Water and debris strike the front bearing of a dental turbine, and this spinning part must throw them off its shield. It goes on from the front, over a 3.14 mm collar, and is held on a hardened stainless spindle's 3.160 to 3.163 mm land, which reaches 0.65 mm ahead of the bearing's front face. The inner ring's face, 3.175 to 4.1 mm in diameter, turns with it. The outer ring stands still, level with the inner one, and has a recess 5.75 mm across and 0.15 mm deep down to the shield. The head's opening is 6.8 mm. Speed is 400,000 rpm, with steam at 134 °C between patients; 10,000 are needed a year.

A plain disc does this job, provided that it covers the shield without touching the outer ring. At 5.5 mm across it stays 0.125 mm inside the recess's edge. Seated on the inner ring's face, it runs square, 0.15 mm ahead of the shield.

The disc is 0.2 mm thick. Its bore is 3.150 to 3.156 mm, which slips over the collar and then grips the land by 0.004 to 0.013 mm. A 0.05 mm chamfer on the rear edge starts the press.

I use stainless 303, which turns cleanly and resists steam. It grows more than the spindle when hot, but only by about 0.0025 mm on this bore. Bore, rim and one face are cut in one holding so that the disc runs true; the parted face is ground.

CAD program (FreeCAD, mm):

```python
"""Air dam. Spins in front of the bearing's shield and throws spray off it. The inner ring's face holds it square."""

import FreeCAD as App
import Part
from FreeCAD import Vector

EDGE = 0.05
DAM_D, DAM_T, DAM_BORE = 5.5, 0.2, 3.15  # the bore is an undersize 1/8 inch reamer's

dam = Part.makeCylinder(DAM_D / 2, DAM_T)
bore = Part.makeCylinder(DAM_BORE / 2, DAM_T + 2, Vector(0, 0, -1))
dam = dam.cut(bore)

bore_edges = [
    e
    for e in dam.Edges
    if isinstance(e.Curve, Part.Circle)
    and abs(e.Curve.Radius - DAM_BORE / 2) < 1e-6
    and abs(e.Curve.Center.z) < 1e-6
]
result = dam.makeChamfer(EDGE, bore_edges)

Part.show(result)
```
